Design the closed end of a short air cylinder that locks a welding gun in its bracket; 300 a year. The cylinder's tube has a 76 mm bore and is 88 mm outside. Four M6 screws on a 95 mm circle, at 45° to the axes, come from the far end and reach 13 mm into this part to hold the cylinder together.

Its back lies on a flat steel plate. Three M8 screws on a 60 mm circle, at 0°, 120° and 240°, come through the plate and enter 11 mm. Air enters by an M10 × 1 taper fitting at 180°, square to the axis. The returning piston stops against the inner face with a boss 30 mm across. Pressure is 5.5 bar, with peaks of 6.9 bar. There is room for 120 mm across.

At 6.9 bar the air parts the ends with 3.1 kN, under 0.8 kN on each M6 screw, so aluminium threads are enough. The cap is turned from a 6061-T6 billet, then drilled and tapped in a jig.

The flange is 108 mm across, which leaves metal outside the screw circle, and 17 mm thick, which encloses the radial port. A spigot of 75.9 mm, 6 mm long, centres the tube. Its 72.8 mm groove squeezes a 2 mm O-ring by 20%.

The M8 holes are threaded 13 mm deep. They run on into the metal behind the spigot and stop about 4 mm short of its face, so no air leaks past the screws. The port's drill passes between two of them and meets a 5 mm hole that opens 29 mm from the axis. That is outside the piston's boss, so air reaches the piston even when it rests on the cap.

The part in FreeCAD (millimetres):

```python
"""Lock rear cap."""

import FreeCAD as App
import Part
from FreeCAD import Vector
from math import cos, radians, sin, tan

UP = Vector(0, 0, 1)
DOWN = Vector(0, 0, -1)
PITCH = {6: 1, 8: 1.25, 10: 1.5, 12: 1.75}
PORT_D, PORT_PITCH, PORT_THREAD = 10, 1, 6
DRILL_POINT = 0.5 / tan(radians(59))


def polar(r, angle, z=0.0):
    return Vector(r * cos(radians(angle)), r * sin(radians(angle)), z)


def drilled(at, along, d, depth, thread=None):
    start = Vector(0, 0, -1)
    hole = Part.makeCylinder(d / 2, depth + 1, start)
    hole = hole.fuse(Part.makeCone(d / 2, 0, d * DRILL_POINT, Vector(0, 0, depth)))
    if thread:
        wide, deep = thread
        hole = hole.fuse(Part.makeCylinder(wide / 2, deep + 1, start))
    hole = hole.removeSplitter()
    hole.Placement = App.Placement(at, App.Rotation(UP, along))
    return hole


def tapped(at, along, d, depth, pitch=None, drill=None):
    pitch = pitch or PITCH[d]
    return drilled(at, along, int((d - pitch) * 10 + 0.55) / 10, drill or depth + 3 * pitch, (d, depth))


def port(at, along, drill):
    return tapped(at, along, PORT_D, PORT_THREAD + 1.5, PORT_PITCH, drill)


def radial(angle, z, d):
    """Mouth and direction of a hole that points at the axis."""
    return polar(d / 2, angle, z), polar(-1, angle)


LOCK_MOUNT_R, LOCK_MOUNT_ANGLES = 30, range(0, 360, 120)
LOCK_D = 108
LOCK_BORE = 76
LOCK_CAP_T = 17
LOCK_SPIGOT = 6
LOCK_TIE_R, LOCK_TIE_ANGLES, LOCK_PORT_AT, LOCK_PORT_ANGLE = 47.5, range(45, 360, 90), 9, 180
LOCK_CAP_STEPS = [(LOCK_D, LOCK_CAP_T), (LOCK_BORE - 0.1, LOCK_CAP_T + 1.6), (LOCK_BORE - 3.2, LOCK_CAP_T + 4.3), (LOCK_BORE - 0.1, LOCK_CAP_T + LOCK_SPIGOT)]
LOCK_EDGE = 0.5
LOCK_PORT = [port(*radial(LOCK_PORT_ANGLE, LOCK_PORT_AT, LOCK_D), 28),
             drilled(polar(29, LOCK_PORT_ANGLE, LOCK_CAP_T + LOCK_SPIGOT), DOWN, 5, 14)]
LOCK_REAR_HOLES = [*LOCK_PORT, *[tapped(polar(LOCK_TIE_R, a, LOCK_CAP_T), DOWN, 6, LOCK_CAP_T + 2) for a in LOCK_TIE_ANGLES],
                   *[tapped(polar(LOCK_MOUNT_R, a), UP, 8, 13) for a in LOCK_MOUNT_ANGLES]]


def turned(steps):
    """A stack of cylinders, each given by its diameter and the height where it ends."""
    cylinders = []
    start = 0
    for d, end in steps:
        cylinders.append(Part.makeCylinder(d / 2, end - start, Vector(0, 0, start)))
        start = end
    return cylinders[0].multiFuse(cylinders[1:]).removeSplitter()


piece = turned(LOCK_CAP_STEPS)

# Both rims of the flange and the end of the spigot; the groove keeps sharp edges
rims = [e for e in piece.Edges if isinstance(e.Curve, Part.Circle)
        and (abs(e.Curve.Radius - LOCK_D / 2) < 0.001 or e.Curve.Center.z > LOCK_CAP_T + LOCK_SPIGOT - 0.001)]
piece = piece.makeChamfer(LOCK_EDGE, rims)

result = piece.cut(LOCK_REAR_HOLES)
Part.show(result)
```
